Body of a mains-fed light-barrier transmitter, 30,000 a year. Datum: mid-width, foot of the front edge; pairs are (y back, z up), in mm.

- M5 bolts with ISO 4032 nuts cross it at (9,6), (21.5,6), (30.5,6) and (58.3,82).
- Front: window 30 x 77, foot at z 9.25. Behind it an optical plate 25.6 x 72.3, centred on z 48.15, back at y 6, with 1.9 holes at x ±10, z 15.5 and 80.8.
- Top: lid seats at z 86.5, swings on 2 mm pins at (12,88); vertical M3 screw at y 46.5.
- Rear: cover seats at y 63.5 and swings on a 3.5 bar at (65.25,28.5); level M3 screw at z 82. Terminals are reached through z 38 to 70.6.
- An 18.8 spigot with O-ring enters at 45° through (52,15). A clip behind a 6 mm wall holds it against 35 N.

IP65, -25 to +55 °C, no earth.

With mains inside and no earth, the body must insulate and resist flame, so it is PBT-GF30 V0, injection moulded. One long core from the front forms the room, 26 mm wide at the mouth and narrowing by 0.5° a side.

The room starts at z 11.8, above the nut pockets, which end at 10.2. A bulkhead at y 52.5 keeps the upper bolt outside the seal too. The pockets are 8.4 across flats at the mouth, so they hold the nuts against turning.

Four ribs seat the optical plate, and 1.6 mm studs on them pass its holes and are heat-staked. Two hooks behind the cover's bar leave it 0.15 mm of play, so moulding scatter can't wedge them.

The holes for both M3 inserts stay outside the sealed room. The 19 mm socket is bored after moulding: that saves a slanted core and gives the O-ring a true bore. Pockets in base and top core the thick places.

The model, in build123d:

```python
"""Housing."""

from math import radians, sqrt, tan
from build123d import *

WIDTH, DEPTH, SIDE = 30, 67, 90  # measured on the flat sides
HALF = WIDTH / 2
CROWN, BOW = 1.5, 1.5  # the top is crowned, the lips bow forward
WALL, THIN = 2, 1.5
DRAFT, CORE_DRAFT = 1, 0.5
SLOPE = tan(radians(DRAFT))
PLAY = 0.2
SEAM = 0.1
FAR = 120  # cutters end outside the body
FLOOR, CEILING, ROOM_R = 11.8, 84.5, 2.5
BACK = 63.5  # the housing's rear face, under the cover
BULKHEAD_Y, BULKHEAD_Z = 52.5, 75.4  # keeps the upper bolt outside the sealed room
TOP_POCKET = [(4.3, 86.7), (8.2, 86.7), (8.6, 88.2), (11, 88.2), (11, 89.6), (4.3, 90)]  # x, z: it cores the top from behind
BASE_POCKETS = [(2.1, 1.6, 7.2), (39.2, 5.2, 9.5)]  # y, length, depth: they core the base
NUT_AF, BOLT_D = 8.4, 5.4  # draft leaves 8.2 across flats at the nut's seat
NUT_DEPTH = 13
BOLT_Z = 6
FIXINGS = [(9, BOLT_Z, 0, 0), (21.5, BOLT_Z, 4, 0), (30.5, BOLT_Z, 0, 0), (58.3, BOLT_Z + 76, 1, 90, 5.5)]  # y, z, slot, angle, a shallower pocket
SWEEP = [(BACK, 70), (60.3, 61), (57.4, 53), (50.9, 32)]  # the long line, on its way to the entry head
BELLY = (58.4, 41.5)
CHEEK_T = 1.1
LINE_W, LINE_DEPTH = 0.4, 0.3
PANEL_Y, PANEL_Z = 43.5, (25, 76)
LABEL_AT = (33, 71.8)
LABEL_L = 37.5
LABEL_H = 7.5
SILL, LINTEL = 9, 86.5
RIM = [(4.5, SILL), (7.3, 48), (8.5, LINTEL)]  # the window's joint, seen from the side
PANE_Y = 0.5
STUD_X, STUD_Z = 10, 15.5
STUDS = [(x, z) for x in (-STUD_X, STUD_X) for z in (STUD_Z, FLOOR + CEILING - STUD_Z)]
STUD_D, STUD_HEAD_D, STUD_HEAD_H = 1.6, 2.8, 0.9
RIB_T, RIB_H = 1.8, 4  # each stud stands on a rib that seats the carrier
AIR_GAP = 0.5
LENS_Y = PANE_Y + WALL + AIR_GAP
CARRIER_Y = LENS_Y + THIN
CARRIER_BACK = CARRIER_Y + THIN
BOARD_X = 8
SEAT = 86.5
LIP_BACK, LIP_CROWN = 5.5, 0.2
PIVOT_Y, PIVOT_Z, BARREL_R, BARREL_HALF, EAR_R = 12, 88, 2.3, 12.5, 2.5
PIN_D, PIN_L = 2, 8  # ISO 8741: its leading half is grooved and bites in the barrel, the plain half carries the ear
LID_END = 47.5
FRAME_Y = 27.5
LID_SCREW_Y, LID_SCREW_Z, HEAD_ROOM_D = 46.5, 89.5, 8
NOTCH_W, NOTCH_END = 5.5, 53
DECK, DECK_DEPTH = (18, 16.6), 0.5
PIPE_Y = 22.6
PIPE_T = 2.4
PIPE_REACH = BOARD_X - THIN
SCREW_D = 3
INSERT_D, INSERT_L, BOSS_D = 4, 4, 8  # the insert's knurl stands proud of INSERT_D
SLEEVE_D = 5
SLEEVE_L = 6.5
GROOVE_W = 2.6
LAND = GROOVE_W / 2 + 1.1  # from a groove's middle across its wall
COVER_LOOP, COVER_LOOP_Z = (22.6, 37.5, 4), 54.3
BAR_R = (DEPTH - BACK) / 2
BAR_Y, BAR_Z = BACK + BAR_R, 28.5
HOOK_X, HOOK_W, HOOK_T, HOOK_Z = 9.5, 5, 2.2, (24.5, 31.3)
HOOK_PLAY = 0.15  # behind the shut cover's bar, so that it can't wedge the hooks; the gasket takes it up
BAR_FLAT = 1.25
GATE_RELIEF = (8, 6.5, 0.4)  # room in the cradle for the stub of the cover's gate
COVER_SCREW_Y, COVER_SCREW_Z = 73, 82
CORNER, KINK, SWIVEL = 23, 8.2, 15
HEAD_OUTLINE = [(DEPTH, 0), (DEPTH - CORNER, 0), (DEPTH - 2 * SWIVEL + KINK, KINK), (DEPTH - KINK, 2 * SWIVEL - KINK), (DEPTH, CORNER)]
ENTRY = Plane((0, DEPTH - SWIVEL, SWIVEL), x_dir=(1, 0, 0), z_dir=(0, -1, 1))
SOCKET_D = 19
SOCKET_L = 6
SHELF_Z = 27
SOCKET_PIT_AT, SOCKET_PIT = (12.1, 16), (2.4, 9.5)  # two pits core the socket's thick wall
SPIGOT_D = SOCKET_D - PLAY
ROOT_FROM, ROOT_TO, ROOT_ANGLE = -3.2, 0.9, 48  # a cone at the spigot's root keeps 1.5 of wall over the passage
CLIP_W = 24.6
CLIP_T = 1.5
CLIP_BACK = 11
CLIP_STROKE = 8
NUB_R = 1
DETENT = 0.35
DETENT_R = 3.5
CLIP_SEAT = ENTRY.offset(SOCKET_L)
LOW = (Align.CENTER, Align.CENTER, Align.MIN)
HIGH = (Align.CENTER, Align.CENTER, Align.MAX)


def rearward(y, z=0):
    """A sketch plane across the body that faces the rear."""
    return Plane((0, y, z), x_dir=(-1, 0, 0), z_dir=(0, 1, 0))


def forward(y, z=0):
    """A sketch plane across the body that faces the front."""
    return Plane((0, y, z), x_dir=(1, 0, 0), z_dir=(0, -1, 0))


def outline(*points):
    """A polygon that faces up, whichever way its points run."""
    face = Face(Wire.make_polygon(points))
    return face if face.normal_at().Z > 0 else -face


def rounded(width, length, corner):
    """A rectangle with round corners."""
    with BuildSketch() as shape:
        RectangleRounded(width, length, corner)
    return shape.face()


def across(profile, x0=-WIDTH, x1=WIDTH):
    """A side profile (y, z), drawn out from x0 to x1."""
    return Solid.extrude((Plane.YZ.offset(x0) * profile).face(), (x1 - x0, 0, 0))


def both_sides(profile, x0, x1=WIDTH):
    """A side profile from x0 outward, left and right."""
    return [across(profile, x0, x1), across(profile, -x1, -x0)]


def crowned(crown=CROWN, foot=0, lift=0):
    """The body's cross-section above foot."""
    top = SIDE + lift
    with BuildSketch() as section:
        with BuildLine():
            Polyline((-HALF, top), (-HALF, foot), (HALF, foot), (HALF, top))
            ThreePointArc((HALF, top), (0, top + crown), (-HALF, top))
        make_face()
    return section.face()


def before_lips():
    """All that lies in front of the bowed lips."""
    with BuildPart() as front:
        with BuildSketch():
            with BuildLine():
                ThreePointArc((-HALF, 0), (0, -BOW), (HALF, 0))
                Polyline((HALF, 0), (FAR, 0), (FAR, -FAR), (-FAR, -FAR), (-FAR, 0), (-HALF, 0))
            make_face()
        extrude(amount=FAR, both=True)
    return front.part


def mouth(shift=0):
    """The room between the lips, in front of the window's joint."""
    rim = [(y + shift, z) for y, z in RIM]
    with BuildSketch() as profile:
        with BuildLine():
            ThreePointArc(*rim)
            Polyline(rim[2], (-BOW - 1, LINTEL + (rim[2][0] + BOW + 1) * SLOPE), (-BOW - 1, SILL - (rim[0][0] + BOW + 1) * SLOPE), rim[0])
        make_face()
    return across(profile.face())


def bore_section(y, grow=0):
    """The housing's inner section as it starts, laid at y."""
    return rearward(y, (FLOOR + CEILING) / 2) * rounded(WIDTH - 2 * WALL + 2 * grow, CEILING - FLOOR + 2 * grow, ROOM_R + grow)


def room():
    """The housing's hollow, which narrows toward the rear."""
    offset_45 = DEPTH - 2 * SWIVEL - SOCKET_L * sqrt(2)
    with BuildPart() as hollow:
        extrude(bore_section(0), BACK - WALL, taper=CORE_DRAFT)
        add(across(outline((offset_45, 0), (offset_45 + SHELF_Z, SHELF_Z), (DEPTH, SHELF_Z + 0.3), (DEPTH, 0))), mode=Mode.SUBTRACT)
        add(across(outline((BULKHEAD_Y, FAR), (BULKHEAD_Y, BULKHEAD_Z), (DEPTH, BULKHEAD_Z - 0.3), (DEPTH, FAR))), mode=Mode.SUBTRACT)
    return hollow.part


def ribs():
    """Four ribs along the side walls; their front ends seat the carrier."""
    with BuildPart() as rails:
        with BuildSketch(rearward(CARRIER_BACK, (FLOOR + CEILING) / 2)):
            with GridLocations(WIDTH - 2 * WALL, FLOOR + CEILING - 2 * STUD_Z, 2, 2):
                Rectangle(2 * RIB_H, RIB_T)
        extrude(amount=BULKHEAD_Y - CARRIER_BACK + 1, taper=-CORE_DRAFT)
    return rails.part


def root_cone():
    """The cone between the entry head and its spigot."""
    r, length = SPIGOT_D / 2, ROOT_TO - ROOT_FROM
    return Solid.make_cone(r + length * tan(radians(ROOT_ANGLE)), r, length, ENTRY.offset(ROOT_FROM))


def top_pockets():
    """They core the top from behind: one on each side of the nail notch, and a shorter one between them."""
    (inner, low), (_, high) = TOP_POCKET[0], TOP_POCKET[-1]
    with BuildPart() as pockets:
        with BuildSketch(forward(BACK)):
            add(outline(*TOP_POCKET))
            mirror(about=Plane.YZ)
        extrude(amount=BACK - LID_END - WALL, taper=CORE_DRAFT)
        with BuildSketch(forward(BACK, (low + high) / 2)):
            Rectangle(2 * inner + 2, high - low - 0.6)
        extrude(amount=BACK - NOTCH_END - THIN, taper=DRAFT)
    return pockets.part


def cheek(gap=0):
    """The side profile of the cover's cheeks."""
    top, upper, tip, belly, foot = [(y - gap, z) for y, z in (*SWEEP[:3], BELLY, (BACK, BAR_Z))]
    with BuildSketch() as profile:
        with BuildLine():
            ThreePointArc(top, upper, tip)
            ThreePointArc(tip, belly, foot)
            Polyline(foot, (BAR_Y, BAR_Z), (BAR_Y, top[1]), top)
        make_face()
    return profile.face()


def corner(gap=0):
    """The entry head's share of the body. Its inner faces lean from the middle, for draft."""
    _, foot, low, high, top = HEAD_OUTLINE
    lean = HALF * 0.01
    with BuildPart() as wedge:
        with BuildSketch(Plane.YZ):
            add(outline((DEPTH, 0), (foot[0] - gap, 0), (low[0] - gap, low[1] - gap), (high[0] + gap, high[1] + gap), (DEPTH, top[1] + gap)))
        extrude(amount=Vector(HALF, lean, -lean).length, dir=(HALF, lean, -lean))
        mirror(about=Plane.YZ)
        Box(2 * WIDTH, 2 * DEPTH, FAR, align=LOW, mode=Mode.INTERSECT)
    return wedge.part


def fixing(y, z, slot, angle, depth=NUT_DEPTH):
    """A bolt hole or slot with a nut pocket on each side."""
    side = NUT_AF / sqrt(3)
    half = [(side / 2 + slot / 2, -NUT_AF / 2), (side + slot / 2, 0), (side / 2 + slot / 2, NUT_AF / 2)]
    with BuildPart() as cutter:
        with BuildSketch(Plane.YZ.offset(-HALF)):
            with Locations(Location((y, z), angle)):
                Polygon(*half, *[(-u, -v) for u, v in half], align=None)
        extrude(amount=depth, taper=CORE_DRAFT)
        mirror(about=Plane.YZ)
        with BuildSketch(Plane.YZ):
            with Locations(Location((y, z), angle)):
                SlotCenterToCenter(slot, BOLT_D) if slot else Circle(BOLT_D / 2)
        extrude(amount=HALF, both=True)
    return cutter.part


def within(size):
    """The opening that a gasket's groove and its inner wall leave."""
    return rounded(size[0] - 2 * LAND, size[1] - 2 * LAND, max(size[2] - LAND, 1))


def insert_hole():
    """A blind hole for an M3 heat-set insert: z = 0 at its mouth."""
    with BuildPart() as hole:
        Cylinder(INSERT_D / 2, INSERT_L, align=HIGH)
        Cylinder((SCREW_D + PLAY) / 2, INSERT_L + 0.5, align=HIGH)
    return hole.part


LID_SCREW = Plane((0, LID_SCREW_Y, LID_SCREW_Z))
COVER_SCREW = rearward(COVER_SCREW_Y, COVER_SCREW_Z)
reamed = True
staked = True

with BuildPart() as housing:
    # Block with a crowned top; the upper lip flattens toward the hinge
    loft([rearward(-BOW - 1) * crowned(), rearward(LIP_BACK + 1.5) * crowned(LIP_CROWN)])
    extrude(rearward(LIP_BACK + 1.5) * crowned(), DEPTH - PLAY - LIP_BACK - 1.5)
    add(before_lips(), mode=Mode.SUBTRACT)

    # Window joint
    add(mouth(), mode=Mode.SUBTRACT)

    # Lid seat, hinge barrel and the ears' notches
    with BuildSketch(mode=Mode.PRIVATE) as seat:
        add(outline((LIP_BACK - 3.5, SIDE + 1.8), (PIVOT_Y - 3, PIVOT_Z + PLAY), (PIVOT_Y, PIVOT_Z + PLAY), (PIVOT_Y, SEAT),
                    (LID_END + PLAY, SEAT), (LID_END + PLAY + 10 * SLOPE, SEAT + 10), (LIP_BACK, SEAT + 10)))
    with BuildSketch(mode=Mode.PRIVATE) as barrel:
        with Locations((PIVOT_Y, PIVOT_Z)):
            ear_notch = Circle(EAR_R + PLAY, mode=Mode.PRIVATE)
            Circle(BARREL_R)
            Rectangle(2 * BARREL_R, PIVOT_Z - SEAT, align=(Align.CENTER, Align.MAX))
    add(across(seat.face()), mode=Mode.SUBTRACT)
    add(across(barrel.face(), -BARREL_HALF, BARREL_HALF))
    add(both_sides(ear_notch.face(), BARREL_HALF), mode=Mode.SUBTRACT)
    with Locations(*[Plane((s * HALF, PIVOT_Y, PIVOT_Z), z_dir=(s, 0, 0)) for s in (-1, 1)]):
        Cylinder(PIN_D / 2, PIN_L + 0.5, align=HIGH, mode=Mode.SUBTRACT)

    # Rear face with the cover's cradle and the cheeks' recesses; trough for the entry head
    with BuildSketch(mode=Mode.PRIVATE) as cradle:
        add(outline((BACK, FAR), (BACK, BAR_Z - BAR_R - PLAY), (FAR, BAR_Z - BAR_R - PLAY - 1), (FAR, FAR)))
        fillet(cradle.vertices().group_by(Axis.X)[0].sort_by(Axis.Y)[0], BAR_R - PLAY)
    add(across(cradle.face()), mode=Mode.SUBTRACT)
    with BuildSketch(rearward(BACK - GATE_RELIEF[2], BAR_Z - BAR_R + PLAY)):
        Rectangle(*GATE_RELIEF[:2], align=(Align.CENTER, Align.MIN))
    extrude(amount=BAR_R, taper=-DRAFT, mode=Mode.SUBTRACT)
    add(both_sides(cheek(PLAY), HALF - CHEEK_T - SEAM), mode=Mode.SUBTRACT)
    add(corner(SEAM), mode=Mode.SUBTRACT)
    add(root_cone().translate(ENTRY.z_dir * SEAM), mode=Mode.SUBTRACT)

    # Hooks: their faces draw the cover's bar home, and their noses keep it
    (foot, top), back, nose, bed = HOOK_Z, DEPTH + HOOK_T, BAR_Y + BAR_FLAT + SEAM, BAR_Z - BAR_R - 2 * PLAY
    hook = outline((BAR_Y, foot), (back, foot + PLAY), (back, top - 1.8), (back - 1.4, top), (nose, top), (nose, BAR_Z + 1.3),
                   (DEPTH + HOOK_PLAY, BAR_Z + 0.7), (DEPTH + HOOK_PLAY, BAR_Z - 1), (DEPTH - 1, bed), (BAR_Y, bed))
    add(both_sides(hook, HOOK_X - HOOK_W / 2, HOOK_X + HOOK_W / 2))

    # Hollow, with ribs and heat-staked studs for the carrier
    add(room() - ribs(), mode=Mode.SUBTRACT)
    add(ribs() & Solid.extrude(bore_section(0, -PLAY), (0, PIVOT_Y, 0)))
    with Locations(*[forward(CARRIER_Y, z).shift_origin((x, CARRIER_Y, z)) for x, z in STUDS]):
        Cylinder(STUD_D / 2, THIN, align=HIGH)
        if staked:
            Cylinder(STUD_HEAD_D / 2, STUD_HEAD_H, align=LOW)
        else:
            Cylinder(STUD_D / 2, STUD_HEAD_H * (STUD_HEAD_D / STUD_D) ** 2, align=LOW)

    # Detent ribs for the entry clip, midway along its nubs' travel, and the boss of the lid's screw
    nub = CLIP_SEAT.from_local_coords((0, CLIP_BACK - NUB_R + CLIP_STROKE / 2, CLIP_T / 2))
    with BuildSketch(rearward(BULKHEAD_Y, nub.Z), mode=Mode.PRIVATE) as detents:
        with GridLocations(CLIP_W + 2 * (DETENT_R - DETENT), 1, 2, 1):
            Circle(DETENT_R)
        Rectangle(WIDTH - 2 * THIN, 2 * DETENT_R, mode=Mode.INTERSECT)
    extrude(detents.sketch, BACK - WALL - BULKHEAD_Y + 0.5, dir=(0, 1, 0))
    insert_top = LID_SCREW_Z - SLEEVE_L
    for d, foot in ((SLEEVE_D + 4, insert_top - THIN), (BOSS_D - 0.5, insert_top - INSERT_L - WALL)):
        with BuildSketch(Plane.XY.offset(CEILING + 0.5)):
            with Locations((0, LID_SCREW_Y)):
                Circle(d / 2)
                Polygon((-d / 2, 0), (d / 2, 0), (d / 2 + 7 * SLOPE, 7), (-d / 2 - 7 * SLOPE, 7), align=None)
        extrude(amount=foot - CEILING - 0.5)

    # Top: sunken deck with the light pipe's slot, screw recess and nail notch
    with BuildSketch(Plane.XY.offset(SEAT)):
        with Locations((0, FRAME_Y)):
            RectangleRounded(*DECK, THIN)
    extrude(amount=-DECK_DEPTH, mode=Mode.SUBTRACT)
    with Locations((0, PIPE_Y, SEAT)):
        Box(2 * PIPE_REACH + PLAY, PIPE_T + PLAY, 2 * WALL, align=HIGH, mode=Mode.SUBTRACT)
    with BuildSketch(Plane.XY.offset(SEAT + 10)):
        with Locations((0, LID_SCREW_Y)):
            Circle(HEAD_ROOM_D / 2 + 0.7)
    extrude(amount=-10, taper=DRAFT, mode=Mode.SUBTRACT)
    with BuildSketch(Plane.XY.offset(SIDE + WALL)):
        with Locations((0, NOTCH_END)):
            RectangleRounded(NOTCH_W, NOTCH_END - LID_SCREW_Y, 0.5, align=(Align.CENTER, Align.MAX))
    extrude(amount=SEAT - SIDE - WALL, taper=DRAFT, mode=Mode.SUBTRACT)
    with Locations(LID_SCREW.offset(-SLEEVE_L)):
        Cone(SLEEVE_D / 2 + 0.2, SLEEVE_D / 2 + 0.5, SEAT - insert_top, align=LOW, mode=Mode.SUBTRACT)
        add(insert_hole(), mode=Mode.SUBTRACT)

    # Rear: terminal opening, boss of the cover's screw, socket for the entry head
    extrude(forward(BACK, COVER_LOOP_Z) * within(COVER_LOOP), WALL, mode=Mode.SUBTRACT)
    with BuildSketch(rearward(BACK, COVER_SCREW_Z)):
        Circle(BOSS_D / 2)
    extrude(amount=COVER_SCREW_Y - SLEEVE_L - BACK, taper=DRAFT)
    with Locations(COVER_SCREW.offset(-SLEEVE_L)):
        add(insert_hole(), mode=Mode.SUBTRACT)
    with BuildSketch(forward(BACK - 1, COVER_SCREW_Z)):  # the hole runs on across the upper bolt's slot, and cores the lid screw's boss
        Circle((SCREW_D + PLAY) / 2)
    extrude(amount=BACK - 1 - BULKHEAD_Y + THIN, taper=DRAFT, mode=Mode.SUBTRACT)
    with BuildPart(mode=Mode.SUBTRACT):
        with BuildSketch(forward(BACK, SOCKET_PIT_AT[1])):
            with GridLocations(2 * SOCKET_PIT_AT[0], 1, 2, 1):
                RectangleRounded(*SOCKET_PIT, 0.6)
        extrude(amount=CORNER, taper=CORE_DRAFT)
        split(bisect_by=CLIP_SEAT.offset(-WALL), keep=Keep.BOTTOM)
    if reamed:  # the socket is cut after moulding, as the moulds have no slanted cores
        with Locations(ENTRY):
            Cylinder(SOCKET_D / 2, SOCKET_L + 1, align=LOW, mode=Mode.SUBTRACT)

    add(top_pockets(), mode=Mode.SUBTRACT)

    # Fixing places, and pockets under the base
    for place in FIXINGS:
        add(fixing(*place), mode=Mode.SUBTRACT)
    for y, length, depth in BASE_POCKETS:
        with BuildSketch():
            with Locations((0, y)):
                RectangleRounded(WIDTH - 2 * WALL, length, 0.6)
        extrude(amount=depth, taper=DRAFT, mode=Mode.SUBTRACT)

    # Lines on both sides, and the label's recess
    with BuildSketch(mode=Mode.PRIVATE) as lines:
        with BuildLine():
            ThreePointArc(SWEEP[2], SWEEP[3], HEAD_OUTLINE[2])
        trace(line_width=LINE_W)
        with Locations((PANEL_Y, sum(PANEL_Z) / 2)):
            Rectangle(PANEL_Y, PANEL_Z[1] - PANEL_Z[0], align=(Align.MAX, Align.CENTER))
        with Locations((PANEL_Y - LINE_W, sum(PANEL_Z) / 2)):
            Rectangle(PANEL_Y, PANEL_Z[1] - PANEL_Z[0] - 2 * LINE_W, align=(Align.MAX, Align.CENTER), mode=Mode.SUBTRACT)
    for line in lines.faces():
        add(both_sides(line, HALF - LINE_DEPTH), mode=Mode.SUBTRACT)
    with BuildSketch(Plane.YZ.offset(-HALF)):
        with Locations(LABEL_AT):
            Rectangle(LABEL_L + 2 * PLAY, LABEL_H + 2 * PLAY)
    extrude(amount=LINE_DEPTH, mode=Mode.SUBTRACT)

result = housing.part
```
